Make the lower half of a case for a Raspberry Pi 4 that gives off about 6 W on an indoor robot. The computer's board is 56 × 85 × 1.5 mm with its top level with the case's parting line; M2.5 screws at (±24.5, −22.5) and (±24.5, 35.5) from the case's centre run down through cover, board and base into four 6.35 mm posts, which hold the base 25 mm above a deck, and the cover's rim is 66 × 100 mm with 5 mm corners. Solder tails under the board need free room and the heat has to get out; 300 are needed a year for four years.

Air can reach the underside, because the base stands 25 mm clear of the deck. So I open the floor under the computer: seven slots, 2.5 mm wide and 50 long, with 2.5 mm bars between them. They stop well inside the screw bosses, so the clamped corners stay solid.

The base is a tray 6.5 mm deep with a 2 mm floor. Four bosses, 6 mm across, end 1.5 mm below the rim. The board rests on them with its top on the parting line and 3 mm of room beneath for its solder tails. Each boss stands over a post, so the screws squeeze a straight column and don't bend the floor.

It is moulded in ABS, which suits 1,200 pieces. Walls are 2 mm with 1.5° of draft, and the 2.9 mm screw holes widen slightly toward the rim, so their pins draw out.

The part in build123d (millimetres):

```python
"""Controller base."""

from math import radians, tan
from build123d import *

PIN_DRAFT = 0.6
CASE_WALL = 2
CASE_DRAFT = 1.5
CASE_CORNER = 5
BOSS_D = 6.6
NOTCH_DRAFT, NOTCH_DEEP = 3, 8  # the sides of a notch in a cover's rim lean, so that the mould shuts on a slope there
CONTROLLER = (66, 100)
CONTROLLER_BASE = 6.5
COMPUTER_HOLES = [(x, y) for x in (-24.5, 24.5) for y in (-22.5, 35.5)]  # Raspberry Pi pattern, 49 x 58
COMPUTER_THICK = 1.5
VENTS = [(x, 0, 2.5, 50) for x in range(-15, 16, 5)]  # under the computer
UP = (Align.CENTER, Align.CENTER, Align.MIN)


def cored_hole(d, height):
    """The room of a moulded hole from z = 0 up: d at its top, with draft below."""
    with BuildPart(mode=Mode.PRIVATE) as part:
        Cone(d / 2 + height * tan(radians(PIN_DRAFT)), d / 2, height, align=UP)
    return part.part


def shell(size, height, solid=False):
    """A drafted case half: its rim on z = 0, its closed side up."""
    with BuildPart(mode=Mode.PRIVATE) as part:
        with BuildSketch():
            RectangleRounded(*size, CASE_CORNER)
        extrude(amount=height, taper=CASE_DRAFT)
        fillet(part.edges().group_by(Axis.Z)[-1], CASE_WALL + 0.5)
        if not solid:
            with BuildSketch():
                RectangleRounded(size[0] - 2 * CASE_WALL, size[1] - 2 * CASE_WALL, CASE_CORNER - CASE_WALL)
            extrude(amount=height - CASE_WALL, taper=CASE_DRAFT, mode=Mode.SUBTRACT)
            fillet(part.faces().filter_by(Plane.XY).sort_by(Axis.Z)[1].edges(), 0.5)
    return part.part


def notch(size, x, side, width, high):
    """The room of a notch in the rim of a case half; it widens toward the rim."""
    with BuildPart(mode=Mode.PRIVATE) as part:
        with BuildSketch(Plane.XZ.offset(-side * size[1] / 2)):
            with Locations((x, 0)):
                Trapezoid(width + 2 * high * tan(radians(NOTCH_DRAFT)), high, 90 - NOTCH_DRAFT, align=(Align.CENTER, Align.MIN))
        extrude(amount=NOTCH_DEEP / 2, both=True)
    return part.part


size = CONTROLLER
height = CONTROLLER_BASE
screws = [(-x, y) for x, y in COMPUTER_HOLES]
boss_end = COMPUTER_THICK
hole = 2.9
windows = VENTS
notches = ()

with BuildPart(mode=Mode.PRIVATE) as part:
    add(shell(size, height))
    boss = height - CASE_WALL - boss_end
    with Locations(*((x, y, boss_end) for x, y in screws)):
        Cone(BOSS_D / 2 - 0.3, BOSS_D / 2 - 0.3 + boss * tan(radians(1)), boss, align=UP)
    for x, y, length, width in windows:
        with BuildSketch(Plane.XY.offset(height - CASE_WALL)):
            with Locations((x, y)):
                RectangleRounded(length, width, 0.5)
        extrude(amount=CASE_WALL, taper=CASE_DRAFT, mode=Mode.SUBTRACT)
    for sizes in notches:
        add(notch(size, *sizes), mode=Mode.SUBTRACT)
    with Locations(*screws):
        add(cored_hole(hole, height), mode=Mode.SUBTRACT)

result = part.part
```
